In a motor's optical encoder, one part must keep dust off a turning glass disk, hold the lamp over its track and carry the circuit board; 60,000 a year, at up to 95 °C. Heights count from the sensor's base and angles are seen from the shaft's output end: the disk, 20 mm across, turns between 2.2 and 3.2 mm, and the 31 mm board lies with its underside at 9.5 mm. The lamp hangs from the board at radius 8 mm (270°), with a 4.7 mm can and a 5.4 mm rim 0.3 mm thick. M2 screws pass from board to base at radius 12.8 mm (10°, 170°). The base has a key 2 mm wide and 1.5 mm high at radius 14.35 mm (55°), and screw heads 4 mm wide and 1.6 mm high at radius 12.8 mm (100°, 270°). A 30 mm register surrounds the lowest 1.5 mm; above it the room is 32.5 mm wide. The board's sockets meet their pins 2.5 mm before it is home. Its edge has three notches 2.6 mm wide, which reach in to radius 13.7 mm (145°, 200°, 340°).

Lamp and sensor must stay in line while warm, so the ring is moulded in PPS-GF40, parted at the face under the board.

The wall is 9.5 mm high, the full distance from base to board. With 0.7° of draft on both sides it thins from 1.3 mm at the board to 1.1 mm at the foot, which is 29.8 mm across and enters the register. Two bosses of 4.2 mm take the long screws in compression and clear the disk's rim by 0.78 mm.

A seat 2.2 mm high reaches inward over the track. Its 4.8 mm bore guides the lamp's can, and a recess 0.4 mm deep takes the rim, so the board can lie flat.

Notches 1.7 mm high in the foot clear the two screw heads by 0.1 mm and fit over the key, which sets the angle. They pass through the wall, and at 2 mm they would end 0.5 mm above the register and give dust three windows to the disk. Even at 1.7 mm they leave slits of 0.2 mm, for the key ends level with the register and the heads rise only 0.1 mm above it. So a dab of stiff, low-volatile silicone closes each slit from outside, once the board is screwed down. Three tabs rise 4 mm above the board's seat. They guide the board 1.5 mm before its sockets reach the pins, so no pin is bent by a blind start.

The part in CadQuery (millimetres):

```python
"""LED holder. A dust ring round the disk, with the LED's seat reaching over the track; z = 0 under the main board, and z grows toward the base."""

import math
import cadquery as cq

M2_CLEAR = 2.2
ENCODER_D, ENCODER_PLAY = 30, 0.15
ENCODER_SCREW_R, ENCODER_SCREW_ANGLES, BASE_SCREW_ANGLES = 12.8, (10, 170), (100, 270)
BASE_KEY, BASE_KEY_ANGLE = (1.1, 2, 1.5), 55  # clocks the LED holder: thickness, width, height
HEAD_ROOM, HEAD_ROOM_HEIGHT = 4.6, 1.7  # round the heads of the base's screws; silicone closes the 0.2 above the register
TRACK_R, TRACK_ANGLE = 8, 270  # where the light crosses the disk
HOLDER_HEIGHT, HOLDER_WALL, HOLDER_BOSS_D, HOLDER_DRAFT = 9.5, 1.3, 4.2, 0.7
HOLDER_RIM_R, GUIDE_PLAY = 14.35, 0.1
TAB, TAB_ANGLES = (1.1, 2.5, 4), (145, 200, 340)  # they guide the main board before its sockets meet the pins: thickness, width, height
LED_D = 4.7
LED_RIM_D = 5.4
LED_RIM = 0.3
LED_SEAT_WIDTH, LED_SEAT_HEIGHT = 7.4, 2.2


def polar(radius, angle):
    return radius * math.cos(math.radians(angle)), radius * math.sin(math.radians(angle))


def lean(depth, angle):
    return depth * math.tan(math.radians(angle))


ENCODER_SCREW_PLACES = [polar(ENCODER_SCREW_R, a) for a in ENCODER_SCREW_ANGLES]
TRACK_PLACE = polar(TRACK_R, TRACK_ANGLE)


def spokes(radius, angles):
    """Places on a circle, each with its x pointing outward."""
    return [cq.Location(cq.Vector(*polar(radius, a), 0), cq.Vector(0, 0, 1), a) for a in angles]


outside = (ENCODER_D - ENCODER_PLAY) / 2 + lean(HOLDER_HEIGHT, HOLDER_DRAFT) - 0.02
bore = cq.Workplane("XY").circle(outside - HOLDER_WALL).extrude(HOLDER_HEIGHT, taper=-HOLDER_DRAFT)
bosses = (
    cq.Workplane("XY")
    .pushPoints(ENCODER_SCREW_PLACES)
    .circle(HOLDER_BOSS_D / 2)
    .extrude(HOLDER_HEIGHT, taper=HOLDER_DRAFT)
)
# The seat's outer end is buried in the wall
seat = (
    cq.Workplane("XY", origin=(*TRACK_PLACE, 0))
    .moveTo(LED_SEAT_WIDTH / 2, 0)
    .threePointArc((0, LED_SEAT_WIDTH / 2), (-LED_SEAT_WIDTH / 2, 0))
    .lineTo(-LED_SEAT_WIDTH / 2, TRACK_R - outside + HOLDER_WALL / 2)
    .lineTo(LED_SEAT_WIDTH / 2, TRACK_R - outside + HOLDER_WALL / 2)
    .close()
    .extrude(LED_SEAT_HEIGHT, taper=2 * HOLDER_DRAFT)
)
holes = (
    cq.Workplane("XY")
    .pushPoints(ENCODER_SCREW_PLACES)
    .circle(M2_CLEAR / 2)
    .pushPoints([TRACK_PLACE])
    .circle((LED_D + GUIDE_PLAY) / 2)
    .extrude(HOLDER_HEIGHT, taper=-HOLDER_DRAFT)
)
led_rim = (
    cq.Workplane("XY")
    .pushPoints([TRACK_PLACE])
    .circle(LED_RIM_D / 2 + GUIDE_PLAY)
    .extrude(LED_RIM + GUIDE_PLAY, both=True)
)
# Notches in the foot for the base's key and screw heads
notches = (
    cq.Workplane("XY", origin=(0, 0, HOLDER_HEIGHT - HEAD_ROOM_HEIGHT))
    .pushPoints(spokes(HOLDER_RIM_R, BASE_SCREW_ANGLES))
    .rect(2 * HOLDER_WALL, HEAD_ROOM)
    .pushPoints(spokes(HOLDER_RIM_R, [BASE_KEY_ANGLE]))
    .rect(2 * HOLDER_WALL, BASE_KEY[1] + GUIDE_PLAY / 2)
    .extrude(HEAD_ROOM_HEIGHT, taper=-HOLDER_DRAFT)
)
tab = (
    cq.Workplane("XY")
    .placeSketch(cq.Sketch().rect(*TAB[:2]).vertices().fillet(TAB[0] / 2 - GUIDE_PLAY))
    .extrude(-TAB[2], taper=2 * HOLDER_DRAFT)
)
tabs = (
    cq.Workplane("XY")
    .pushPoints(spokes(HOLDER_RIM_R, TAB_ANGLES))
    .eachpoint(lambda place: tab.val().moved(place), True)
)

holder = (
    cq.Workplane("XY")
    .circle(outside)
    .extrude(HOLDER_HEIGHT, taper=HOLDER_DRAFT)
    .cut(bore)
    .union(bosses)
    .union(seat)
    .cut(holes)
    .cut(led_rim)
    .cut(notches)
    .union(tabs)
)

result = holder
```
